- Output gear of a thumb joint in a prosthetic hand; the same part serves both thumb joints.
- Datum: the wheel's axis, a 3 mm pin.
- It meshes with a hardened, polished steel worm: one start, axial module 0.7, pitch diameter 7.4, centre distance 12.1, axes square.
- The joint swings up to 95°.
- Torque passes to the thumb's fork through a 2.5 mm pin, 4 from the axis, fast in the wheel. This pin is meant to shear at 5 Nm. Over the swing of both joints, the worm stands anywhere from 70° on one side of this pin to 80° on the other.
- The fork's slot is 5.06 wide. There is room out to radius 9.6, except opposite the torque pin, where the second joint's gear comes within 3.3 of the axis.
- 1.6 Nm from the motor, 2.6 Nm when the thumb is pushed. Grease for life.
- Yearly need: 400.

The centre distance fixes the teeth: (2 × 12.1 − 7.4) / 0.7 = 24, with a tip radius of 9.1. Against polished steel I choose phosphor bronze, which runs in rather than galls.

The teeth are hobbed straight through at the worm's lead angle, 5.4°, without a throat. So the wheel needs no exact place along its axis, and one hob setting does for both joints. At 5 wide it just fills the fork's slot. A backlash of 0.04 is cut in.

The two joints together use 150° of the rim, and the mesh some 15° more at each end, so half of it is idle. I mill a flat 3 from the axis, which clears the neighbouring gear at 3.3 and still leaves teeth over some 210°, 105° to each side of the torque pin.

The bore is 3.02, and the torque pin's hole 2.48, for a press fit. At 4 from the axis that hole leaves 1.25 to the bore and 2.3 to the tooth roots.

CAD program (FreeCAD, mm):

```python
"""Worm wheel. A segment, hobbed at the worm's lead angle and run in on it; its flat lets the two wheels lie close."""

import math
import FreeCAD as App
import Part
from FreeCAD import Vector


def spot(radius, angle):
    return radius * math.cos(math.radians(angle)), radius * math.sin(math.radians(angle))


PRESS = 0.02
PIVOT_D = 3
MODULE = 0.7
TEETH = 24
WHEEL_W = 5
WHEEL_FLAT = 3
WHEEL_R = MODULE * (TEETH + 2) / 2
WHEEL_PLAY = 0.04
WHEEL_PIN_D = 2.5
WHEEL_PIN_R = 4
WORM_D = 7.4
WORM_LEAD = math.pi * MODULE
WHEEL_HELIX = math.degrees(math.atan(MODULE / WORM_D))


def tooth_gap(z):
    """An involute gap in the wheel's plane at z, turned along the helix."""
    pitch_r, involute = MODULE * TEETH / 2, lambda angle: math.tan(angle) - angle
    base, root, twist = pitch_r * math.cos(math.radians(20)), pitch_r - 1.25 * MODULE, z * math.tan(math.radians(WHEEL_HELIX)) / pitch_r

    def flank(r, side):
        half = (WORM_LEAD / 2 + WHEEL_PLAY) / 2 / pitch_r - involute(math.radians(20)) + involute(math.acos(min(base / r, 1)))
        return Vector(*spot(r, math.degrees(twist + side * half)), z)

    def spline(points):
        curve = Part.BSplineCurve()
        curve.interpolate(points)
        return curve.toShape()

    left, right = ([flank(base + (WHEEL_R + 0.1 - base) * (k / 5) ** 1.5, side) for k in range(6)] for side in (1, -1))
    floor = Part.makePolygon([left[0], flank(root, 1), flank(root, -1), right[0]])
    return Part.Wire([spline(right), Part.makeLine(right[-1], left[-1]), spline(left[::-1]), *floor.Edges])


def wheel_blank():
    blank = Part.makeCylinder(WHEEL_R, WHEEL_W, Vector(0, 0, -WHEEL_W / 2))
    return blank.cut(Part.makeCylinder((PIVOT_D + 0.02) / 2, 2 * WHEEL_W, Vector(0, 0, -WHEEL_W)))


blank, gap = wheel_blank(), Part.makeLoft([tooth_gap(k * (WHEEL_W + 0.1) / 2) for k in (-1, 0, 1)], True)
wheel = blank.rotated(Vector(0, 0, 0), Vector(0, 0, 1), 180)
for k in range(-7, 8):
    wheel = wheel.cut(gap.rotated(Vector(0, 0, 0), Vector(0, 0, 1), k * 360 / TEETH))
wheel = wheel.cut(Part.makeBox(WHEEL_R + 1 - WHEEL_FLAT, 2 * WHEEL_R, 2 * WHEEL_W, Vector(-WHEEL_R - 1, -WHEEL_R, -WHEEL_W)))
wheel = wheel.cut(Part.makeCylinder((WHEEL_PIN_D - PRESS) / 2, 2 * WHEEL_W, Vector(WHEEL_PIN_R, 0, -WHEEL_W)))

result = wheel
Part.show(result)
```
